Each leg of a motion base is driven by an arm that turns on a gearbox shaft and pushes a rod whose ball is 215 mm from the shaft's axis. From the gearbox's middle plane, the shaft has a shoulder at 73 mm with a root radius of 2, then a diameter of 50 to 114 and of 42 with a 12 mm key to 164; a shrink disc (62 bore, 110 outside, six M8 on a circle of 88) takes the space from 75 to 104, and its screws are tightened from outside with the arm in place. The ball sits at 244 on a pin that is 35 mm thick at the arm, an 8 mm gauge pin must pass at a radius of 135, and a lashing peg with a 20 mm shank stands at 160. Peak torque is 1.7 kN m and lasting torque 0.67, both reversing, the rod's line comes no nearer to the shaft's axis than 80 mm and leans up to 13° out of the arm's plane, and 120 are needed a year.

Reversing load and a pin that overhangs the arm ask for a tough steel, so the crank is milled from 42CrMo4.

The arm is a plain bar, 60 wide and 50 thick. A sleeve of 62 mm reaches back to the shaft's shoulder, and the shrink disc squeezes it onto the 50 mm part of the shaft. A 2.5 mm chamfer in its mouth clears the shoulder's radius.

Five of the disc's screws stand clear of the bar, which ends 35 mm behind the shaft for that reason. The sixth lies behind the arm, and a 15 mm hole lets the key through. At that hole the peak torque's force of 7.8 kN square to the arm, 171 mm away, bends it to about 45 MPa. The rod's force is greatest where its line is 80 mm from the shaft's axis: 21 kN, of which, with the rod leaning 13°, 19 run along the arm and 4.7 along the shaft. The 19 act at the ball, 105 mm outside the arm's middle plane, and add about 115 MPa; the 4.7, 171 mm from the hole, add 43. The sum of 203 MPa is under a third of the 650 at which 42CrMo4 of this thickness yields, quenched and tempered.

The hole's edge bears more: there the last two, 158 MPa, rise about 2.2 times, and the bending in the arm's plane adds 23, which makes some 370. That is short of yield, but about what this steel bears in endless reversal, 0.4 of its tensile strength of 900. So peak torque in this pose may come now and then, not with every stroke; the lasting 0.67 kN m makes less than 150 there.

The pin's hole is 35 mm wide for 46 of the 50 mm, so the pin is gripped at its full thickness. The last 4 mm narrow to 30 and form a ledge for it to be drawn against.

CAD program (build123d, mm):

```python
"""Crank."""

import math
from build123d import *

CRANK_R = 215
EDGE = 0.5  # lead-in on shafts and bores
EDGE_BREAK = 0.4  # on cut edges that a hand meets
COUNTERBORE = {3: 6.5, 4: 8, 5: 10, 6: 11, 8: 15, 10: 17, 12: 20}
KEYS = {6: (6, 3.5, 2.8), 8: (7, 4, 3.3), 10: (8, 5, 3.3), 12: (8, 5, 3.3), 20: (12, 7.5, 4.9)}  # DIN 6885 by width: height, depth in the shaft, depth in the hub
DATUM_R = 135
DATUM_D = 8
SLEEVE_FROM = 73
SLEEVE_BORE = 50
CRANK_BORE = 42
CRANK_KEY = (12, 40)
SHOULDER_ROOT = 2  # ground radius at the foot of the shoulder that the crank's sleeve stops on
CRANK_W, CRANK_T, CRANK_FROM, CRANK_HEEL, CRANK_TOE = 60, 50, 114, 35, 30
CRANK_FACE = CRANK_FROM + CRANK_T
SLEEVE_D = 62
DISC_PCD = 88
DISC_SCREWS = 6
SLEEVE_LEAD_IN = SHOULDER_ROOT + EDGE  # clears the radius on the shaft
PIN_D = 30
PIN_COLLAR_D = 35
PIN_SEAT_DEEP = 46  # the pin goes into the crank at its full diameter, down to a ledge against which its screw draws it
PEG_R = 160
PEG_SEAT_D = 20
PEG_SEAT_L = 24
UP = (Align.CENTER, Align.CENTER, Align.MIN)
DOWN = (Align.CENTER, Align.CENTER, Align.MAX)
FLIP = Rot(180, 0, 0)


def on_circle(d, angles):
    return [(d / 2 * math.cos(math.radians(a)), d / 2 * math.sin(math.radians(a))) for a in angles]


def stepped(start, *steps, inside=False, edge=EDGE, square=None):
    """Half outline (radius, z) of a shaft or bore from steps (diameter, end); each outside corner has its lead-in, but those of the square diameter."""
    way, points = -1 if inside else 1, []
    for k, (d, end) in enumerate(steps):
        rises = [way * (d - steps[n][0]) / 2 if 0 <= n < len(steps) else d for n in (k - 1, k + 1)]
        before, after = (0 if d == square else rise if rise < 0.6 else min(edge, rise / 2) for rise in rises)
        points += [(d / 2 - way * before, start), (d / 2, start + before)] if before > 0 else [(d / 2, start)]
        points += [(d / 2, end - after), (d / 2 - way * after, end)] if after > 0 else [(d / 2, end)]
        start = end
    return [point for k, point in enumerate(points) if k == 0 or math.dist(point, points[k - 1]) > 1e-6]


def half_section(outside, bore=None):
    """The sketch that is revolved about z."""
    back = bore[::-1] if bore else [(0, outside[-1][1]), (0, outside[0][1])]
    return Face(Wire.make_polygon([(r, 0, z) for r, z in outside + back]))


def sink(d, deep):
    Cylinder(d / 2, deep, align=DOWN, mode=Mode.SUBTRACT)


def break_rims(*faces):
    """Takes the sharp edge off the outline of these faces."""
    chamfer([edge for face in faces for edge in face.outer_wire().edges()], EDGE_BREAK)


def break_mouth(d):
    Cone(d / 2, d / 2 + EDGE_BREAK, EDGE_BREAK, align=DOWN, mode=Mode.SUBTRACT)


def hub_keyway(bore, key, start, end):
    with Locations((0, 0, start)):
        Box(bore / 2 + KEYS[key[0]][2], key[0], end - start, align=(Align.MIN, Align.CENTER, Align.MIN), mode=Mode.SUBTRACT)


CRANK_CORNER = 2
BREAK_STOP = 16  # behind the shrink disc, the edge break stops so far each side of the sleeve's axis
PEG_HOLE_DEEP = PEG_SEAT_L + 2
DISC_SCREW_PLACES = on_circle(DISC_PCD, range(0, 360, 360 // DISC_SCREWS))

with BuildPart() as crank:
    with BuildSketch(Plane.XY.offset(CRANK_FROM)):
        with Locations(((CRANK_R + CRANK_TOE - CRANK_HEEL) / 2, 0)):
            RectangleRounded(CRANK_HEEL + CRANK_R + CRANK_TOE, CRANK_W, CRANK_CORNER)
    extrude(amount=CRANK_T)
    break_rims(*crank.faces().filter_by(Axis.Z))
    with Locations((0, 0, CRANK_FROM)):
        Box(2 * BREAK_STOP, CRANK_W, EDGE_BREAK, align=UP)
    with Locations((0, 0, SLEEVE_FROM)):
        Cylinder(SLEEVE_D / 2, CRANK_FROM - SLEEVE_FROM, align=UP)
    chamfer(crank.edges().group_by(Axis.Z)[0], EDGE)
    revolve(half_section(stepped(SLEEVE_FROM, (SLEEVE_BORE, CRANK_FROM + 1), (CRANK_BORE, CRANK_FACE), inside=True)), Axis.Z, mode=Mode.SUBTRACT)
    with Locations(Pos(0, 0, SLEEVE_FROM) * FLIP):
        Cone(SLEEVE_BORE / 2, SLEEVE_BORE / 2 + SLEEVE_LEAD_IN, SLEEVE_LEAD_IN, align=DOWN, mode=Mode.SUBTRACT)
    hub_keyway(CRANK_BORE, CRANK_KEY, CRANK_FROM + 1, CRANK_FACE)
    with Locations((*DISC_SCREW_PLACES[0], CRANK_FACE)):
        sink(COUNTERBORE[8], CRANK_T)
        break_mouth(COUNTERBORE[8])
    with Locations((DATUM_R, 0, CRANK_FACE)):
        sink(DATUM_D, CRANK_T)
    with Locations((CRANK_R, 0, CRANK_FACE)):
        sink(PIN_D, CRANK_T)
        sink(PIN_COLLAR_D, PIN_SEAT_DEEP)
        Cone(PIN_COLLAR_D / 2, PIN_COLLAR_D / 2 + EDGE, EDGE, align=DOWN, mode=Mode.SUBTRACT)
    with Locations((PEG_R, 0, CRANK_FACE)):
        sink(PEG_SEAT_D, PEG_HOLE_DEEP)
        Cone(PEG_SEAT_D / 2, PEG_SEAT_D / 2 + EDGE, EDGE, align=DOWN, mode=Mode.SUBTRACT)

result = crank.part
```
